Needed: the turning member of a hand-worked spigot, 20,000 a year. Heights are from the inlet's axis, on the plug's own axis.

- Housing seat: 19 mm bore, half a degree of draft, from −9.2 to 9 mm, with an 8 mm inlet at one side. Below the seat a cone narrows to a 12 mm throat at −12.2 mm, through which liquid leaves downwards.
- Above it a guide widens from 20.8 mm at 12 mm to 23.5 mm at the rim, at 28 mm. A groove of 22.7 mm diameter runs from 12 to 15.5 mm. The rim is 30 mm outside.
- Stops 3 mm high on the rim allow 90°, centred on the inlet, to a 5 mm lug opposite the handle.
- Seal: D-section cord, 1.8 mm wide and 2 mm high, in two rings at ±7 mm joined by two opposite bars. It drags with up to 0.37 N m.
- A 23.8 mm cover with a 19 mm skirt, 3 mm deep, closes the top.
- Fingers use 10 N at most; misuse is 50 N sideways or down.
- It pulls out by hand for washing, and stands steam at 121 °C.

The drag of 0.37 N m and the 10 N limit ask for a grip at least 37 mm out. I make the lever 48 mm long, gripped near 44 mm, which needs 8.5 N at worst. It is a T-section, 3 mm of flange over a web that clears the barrel. With 50 N downwards it sees about 21 MPa beside the head, under polypropylene's yield near 30.

The spool runs 0.15 mm clear of the seat. Its grooves are 2.4 mm wide and leave the cord 1.7 mm of height, a 15% squeeze. The port fills one quarter between the bars, and the opposite half stays plain to shut the inlet.

Two tongues in the stem's wall, 7 mm wide and 2.25 mm thick, carry barbs that catch 0.55 mm under the groove's edge. Their 25° faces let a firm pull free them.

It is injection moulded and cored from both ends, so the stem has no thick core to sink. The lever's web, 4.3 mm thick beside the head under 3 mm of flange, will leave a shallow sink along the lever's top; I accept that for its strength. Side jaws form grooves, port and barbs. The tongues' slots drain the upper hollow.

The part in CadQuery (millimetres):

```python
"""Plug."""

from math import radians, tan

import cadquery as cq

DRAFT = 1  # degrees
PLAY = 0.3  # between mouldings that turn in each other
BARREL_D = 30
BARREL_TOP = 28
TAPER = 1 / 6
GUIDE_D, GUIDE_FOOT = 23.5, 12  # the plug's guide starts at the rim and has the barrel's taper
SEAT_D = 19
SEAT_TOP = 9
SEAT_FOOT = -9.2
CATCH_Z = 15.5
HEAD_D, HEAD_TOP = 23.8, 37.5
LEVER_REACH, LEVER_ROOT_W, LEVER_TIP_W, LEVER_T, LEVER_BLEND = 48, 16, 6, 3, 12
WEB_FROM, WEB_DEEP, WEB_ROOT_T, WEB_TIP_T = 17, 11, 5, 2.5  # for strength the web runs on to the head without a notch
LUG_REACH, LUG_W, LUG_GAP = 16.5, 5, 0.5
PLUG_FOOT, PLUG_BORE, PLUG_WALL = -10.3, 12, 2.4
WINDOW_X, WINDOW_Y, WINDOW_H = -0.5, 2.4, 8.6  # the plug's port, a notch beside the rear bar of its seal
TONGUE_W, TONGUE_ROOT, TONGUE_TIP, TONGUE_GAP = 7, 27, 12.8, 1.3  # two tongues in its wall hold the plug down
BARB, BARB_ANGLE = 0.55, 25  # their barbs, and the slope on which a firm pull frees them
CORD_H = 2
CORD_SQUEEZE = 0.3
RING_Z = 7
GLAND, GLAND_W = CORD_H - CORD_SQUEEZE, 2.4  # its grooves
BUTTON_SKIRT = 3
PLUG_FLOOR = TONGUE_TIP - TONGUE_GAP
HEAD_BORE = HEAD_D - 2 * PLUG_WALL
LEVER_Z = HEAD_TOP - LEVER_T


def lean(length, angle=DRAFT):
    return length * tan(radians(angle))


def guide(z):
    """Radius of the plug's guide at height z."""
    return (GUIDE_D - (BARREL_TOP - z) * TAPER) / 2


def seat(z):
    """Radius of the plug's seat at height z."""
    return SEAT_D / 2 + lean(z, DRAFT / 2)


def cage():
    """Two rings joined by two bars, under the lever and under the lug. The section starts inside the grooves' floor, and is cut back to it."""
    floor = [(seat(z) - GLAND, z) for z in (-SEAT_TOP, SEAT_TOP)]
    rings = (
        cq.Workplane("XZ")
        .pushPoints([(seat(z) - GLAND, z) for z in (-RING_Z, RING_Z)])
        .rect(2 * CORD_H, GLAND_W)
        .revolve()
    )
    bar = (
        cq.Workplane("XY")
        .box(2 * CORD_H, GLAND_W, 2 * (RING_Z - 0.2))
        .rotate((0, 0, 0), (0, 1, 0), DRAFT / 2)
        .translate((seat(0) - GLAND, 0, 0))
    )
    core = cq.Workplane("XZ").polyline([(0, -SEAT_TOP), *floor, (0, SEAT_TOP)]).close().revolve()
    return rings.union(bar).union(bar.rotate((0, 0, 0), (0, 0, 1), 180)).cut(core)


def make_plug_cores():
    """The bore for the liquid, and the hollow under the head, which drains by the tongues' slots."""
    depth = PLUG_FLOOR - PLUG_WALL - PLUG_FOOT
    bore = (
        cq.Workplane("XZ")
        .polyline([
            (0, PLUG_FOOT),
            (PLUG_BORE / 2, PLUG_FOOT),
            (PLUG_BORE / 2 - lean(depth), PLUG_FOOT + depth),
            (0, PLUG_FOOT + depth),
        ])
        .close()
        .revolve()
        .faces(">Z")
        .edges()
        .fillet(1.5)
    )
    wall = [(guide(z) - PLUG_WALL, z) for z in (PLUG_FLOOR, BARREL_TOP)]
    socket = [(HEAD_BORE / 2, z) for z in (HEAD_TOP - BUTTON_SKIRT, HEAD_TOP)]
    hollow = (
        cq.Workplane("XZ")
        .polyline([(0, PLUG_FLOOR), *wall, *socket, (0, HEAD_TOP)])
        .close()
        .revolve()
    )
    return bore, hollow


def make_tongue_slots():
    """A U-shaped slot through both walls of the plug."""
    r = TONGUE_GAP / 2
    mid = (TONGUE_W + TONGUE_GAP) / 2
    inner, outer = mid - r, mid + r
    low, high = PLUG_FLOOR + r, TONGUE_ROOT - r
    return (
        cq.Workplane("YZ")
        .moveTo(-mid, PLUG_FLOOR)
        .lineTo(mid, PLUG_FLOOR)
        .tangentArcPoint((outer, low), relative=False)
        .lineTo(outer, high)
        .tangentArcPoint((inner, high), relative=False)
        .lineTo(inner, TONGUE_TIP)
        .lineTo(-inner, TONGUE_TIP)
        .lineTo(-inner, high)
        .tangentArcPoint((-outer, high), relative=False)
        .lineTo(-outer, low)
        .tangentArcPoint((-mid, PLUG_FLOOR), relative=False)
        .close()
        .extrude(BARREL_D, both=True)
    )


def make_lever():
    """Along +x: a flange that blends into the head, over a web that clears the barrel, and behind them the lug that meets the stops."""
    lug_z, web_end = BARREL_TOP + LUG_GAP, LEVER_REACH - 0.2
    lug = (
        cq.Workplane("XY", origin=(-LUG_REACH / 2, 0, lug_z))
        .rect(LUG_REACH, LUG_W)
        .extrude(LEVER_Z - lug_z, taper=DRAFT)
        .edges(">Z")
        .edges("<X")
        .chamfer(3)
    )
    web = (
        cq.Workplane("XY", origin=(0, 0, LEVER_Z))
        .polyline([(-1, -WEB_ROOT_T / 2), (web_end, -WEB_TIP_T / 2), (web_end, WEB_TIP_T / 2), (-1, WEB_ROOT_T / 2)])
        .close()
        .extrude(-WEB_DEEP, taper=DRAFT)
    )
    relief = (
        cq.Workplane("XZ")
        .polyline([(-2, 0), (WEB_FROM + lean(lug_z), 0), (WEB_FROM, lug_z), (-2, lug_z)])
        .close()
        .extrude(WEB_ROOT_T, both=True)
        .edges(">Z")
        .edges(">X")
        .fillet(1.5)
    )
    lever = lug.union(web).cut(relief).faces("<Z").edges("|Y").fillet(2)
    plan = (
        cq.Sketch()
        .polygon([
            (0, -LEVER_ROOT_W / 2),
            (LEVER_REACH, -LEVER_TIP_W / 2),
            (LEVER_REACH, LEVER_TIP_W / 2),
            (0, LEVER_ROOT_W / 2),
            (0, -LEVER_ROOT_W / 2),
        ])
        .vertices(">X")
        .fillet(1.5)
        .reset()
        .circle(HEAD_D / 2)
        .clean()
        .reset()
        .vertices("<X")
        .fillet(LEVER_BLEND)
        .reset()
    )
    flange = cq.Workplane("XY", origin=(0, 0, LEVER_Z)).placeSketch(plan).extrude(LEVER_T, taper=DRAFT)
    return lever.union(flange)


gap = PLAY / 2

# barbs, as wide as the tongues
crest_r, crest_z = guide(CATCH_Z) + BARB, CATCH_Z - 0.1 - lean(BARB, BARB_ANGLE)
barb = (guide(TONGUE_TIP) - gap, TONGUE_TIP), (crest_r, crest_z - 0.5), (crest_r, crest_z)
barbs = (
    cq.Workplane("XZ")
    .polyline([(SEAT_D / 2, TONGUE_TIP), *barb, (crest_r - 1, crest_z + lean(1, BARB_ANGLE))])
    .close()
    .revolve()
    .intersect(cq.Workplane("XY").box(BARREL_D, TONGUE_W + TONGUE_GAP, BARREL_TOP, centered=(True, True, False)))
)

# foot, spool, taper and head
spool = (seat(PLUG_FOOT) - 1.5, PLUG_FOOT), *[(seat(z) - gap, z) for z in (SEAT_FOOT + 0.1, SEAT_TOP)]
taper = [(guide(z) - gap, z) for z in (GUIDE_FOOT, BARREL_TOP)]
plug = (
    cq.Workplane("XZ")
    .polyline([(0, PLUG_FOOT), *spool, *taper, (HEAD_D / 2, LEVER_Z), (0, LEVER_Z)])
    .close()
    .revolve()
    .union(barbs)
)

# the port
port = (
    cq.Workplane("XY")
    .box(SEAT_D, SEAT_D, WINDOW_H, centered=(False, False, True))
    .edges("|X")
    .fillet(1)
    .translate((WINDOW_X - SEAT_D, WINDOW_Y, 0))
)
plug = plug.cut(port).union(make_lever())

for tool in (cage(), *make_plug_cores(), make_tongue_slots()):
    plug = plug.cut(tool)

result = plug
```
